Under the belly of a small outdoor robot a roller touches ground before the cooling fins do. This bracket holds it. Datum: middle of the roller's pin; x along the pin, y fore and aft, z up.

- Roller: 22 mm across, 14 wide, running on a fixed steel pin of 4 x 22 mm.
- The bracket hangs from a row of fins whose tips lie in the plane z = 13. The fins run along y, with 4.6 mm gaps centred on x = ±3.5.
- M3 threads lie deep between the fins, from z 43 to 47, at (3.5, -18) and (-3.5, 18).
- Load: the whole robot with its bag, 200 N upward on the roller.
- When the robot comes down on a kerb or a root, the roller must meet it before the bracket does.
- Wet grass, grit, frost. Quantity: 1,000 a year.

A wet, knocked bracket with two cheeks and a flared foot suits glass-filled nylon, moulded in one pull from the top.

The foot is 32 x 53 mm, so it bears on several fin tips at once. From there the body narrows to 21 x 15 mm at z = -6, which leaves the lowest 5 mm of the roller free. A well through the middle gives the roller about 0.5 mm at each side. The cheeks beside it are about 4 mm thick. Each takes 100 N on some 3.5 mm of pin, 100 / (4 x 3.5) = 7 MPa.

The weak spot is above the pin, under the foot's hollow. If the hollow started at z = 3, over 2.7 of those 3.5 mm the hole would have a roof of only 3 - 2.05 = 0.95 mm. Its share of the load would be 100 x 2.7 / 3.5 = 77 N. Taken as a strip clamped at both ends of the hole's 4.1 mm, it would see (77 x 4.1 / 8) / (2.7 x 0.95² / 6) = 97 MPa, about all that wet glass-filled nylon bears, with nothing left for a knock. So the hollow's floor lies at z = 5. The roof is 2.95 mm thick over all 3.5 mm of the pin, and sees (100 x 4.1 / 8) / (3.5 x 2.95² / 6) = 10 MPa. The price is some 6 mm of nylon at the cheeks' tops, which cools last.

The foot is hollow, so that it cools more evenly than a solid one. Its walls are a little over 2 mm at the rim and up to 3.4 mm at the sloping ends. Two posts stand in it for the long M3 screws, whose heads are sunk from below and bear on 6.7 mm of material. The pin's hole, 4.1 mm, crosses the mould's pull, so it is drilled in a jig and the pin is glued in.

CAD program (build123d, mm):

```python
"""Roller fork."""

import functools
import math
from build123d import *

CLEAR = {3: 3.4, 4: 4.5, 5: 5.5}  # ISO 273, medium
DOWEL_D = 4
DRAFT, LEAST_DRAFT = 1, 0.6  # degrees; the least on deep cores and ribs
FIN_TIP = 160
ROLLER_AT = (-82, 147)
ROLLER_D = 22
ROLLER_W = 14
FORK_SCREWS, FORK_SEAT = [(3.5, -18), (-3.5, 18)], 6.7
CUT = Mode.SUBTRACT


def spin(profile, mode=Mode.ADD):
    """Revolves corners (diameter, z) about z."""
    with BuildSketch(Plane.XZ) as half:
        Polygon(*[(d / 2, z) for d, z in profile], align=None)
    return revolve(half.sketch, Axis.Z, mode=mode)


def slab(sketch, z0, z1, mode=Mode.ADD, on=Plane.XY):
    """Extrudes a flat sketch from z0 to z1 of a plane."""
    return extrude(on.offset(z0) * sketch, z1 - z0, dir=on.z_dir, mode=mode)


def discs(points, d):
    with BuildSketch() as flat:
        with Locations(*points):
            Circle(d / 2)
    return flat.sketch


def pad(w, h, r=0, at=(0, 0), turn=0):
    """A rectangle with round corners; with r half of a side, a slot."""
    with BuildSketch() as flat:
        with Locations(at):
            if not r:
                Rectangle(w, h, rotation=turn)
            elif 2 * r < min(w, h):
                RectangleRounded(w, h, r, rotation=turn)
            else:
                SlotOverall(max(w, h), min(w, h), rotation=turn + 90 * (h > w))
    return flat.sketch


def holes(points, d, z0, z1, on=Plane.XY):
    slab(discs(points, d), z0, z1, CUT, on)


def slope(degrees):
    return math.tan(math.radians(degrees))


def drawn(sketch, z0, z1, mode=Mode.ADD, on=Plane.XY, draft=DRAFT):
    """Extrudes a flat sketch from z0 to z1 of a plane, narrowing by the draft."""
    return extrude(on.offset(z0) * sketch, abs(z1 - z0), dir=on.z_dir * math.copysign(1, z1 - z0), taper=draft, mode=mode)


def cones(points, d, z0, z1, mode=Mode.ADD, on=Plane.XY, draft=LEAST_DRAFT):
    """Moulded bosses and cored holes: d across at z0, they widen toward z1."""
    cone = spin([(0, z0), (d, z0), (d + 2 * abs(z1 - z0) * slope(draft), z1), (0, z1)], Mode.PRIVATE)
    add([on * Pos(*p) * cone for p in points], mode=mode)


def flare(bottom, z0, top, z1, mode=Mode.ADD, on=Plane.XY):
    """A straight loft between two flat sketches."""
    return loft([on.offset(z0) * bottom, on.offset(z1) * top], ruled=True, mode=mode)


FORK_TOP, FORK_HOLE = FIN_TIP - ROLLER_AT[1], DOWEL_D + 0.1
FORK_ROWS = [(-6, 21, 15, 6), (1, 24, 32, 9), (7, 29, 45, 12), (FORK_TOP, 32, 53, 13)]  # z, width, length, corner


def roller_well(more=0.0):
    with BuildPart() as well:
        drawn(pad(ROLLER_W + 1.5 + 2 * more, ROLLER_D + 3 + 2 * more, 1), FORK_TOP + 1, -7)
    return well.part


@functools.cache
def fork_moulding():
    """Built about the roller's pin."""
    with BuildPart() as inside:
        flare(pad(21.9, 31.2, 7.8), 5, pad(27.6, 48, 11), FORK_TOP)  # its floor leaves a thick roof over the pin's hole
        cones(FORK_SCREWS, 9.4, FORK_TOP, -5, CUT)
    with BuildPart() as fork:
        for z, *size in FORK_ROWS:
            with BuildSketch(Plane.XY.offset(z)):
                RectangleRounded(*size)
        loft()
        add([inside.part, roller_well()], mode=CUT)
        holes(FORK_SCREWS, CLEAR[3], 0, FORK_TOP)
        cones(FORK_SCREWS, 6, FORK_TOP - FORK_SEAT, -10, CUT)
    return fork.part


with BuildPart() as fork:
    add(fork_moulding())
    holes([(0, 0)], FORK_HOLE, -20, 20, Plane.YZ)

result = fork.part
```
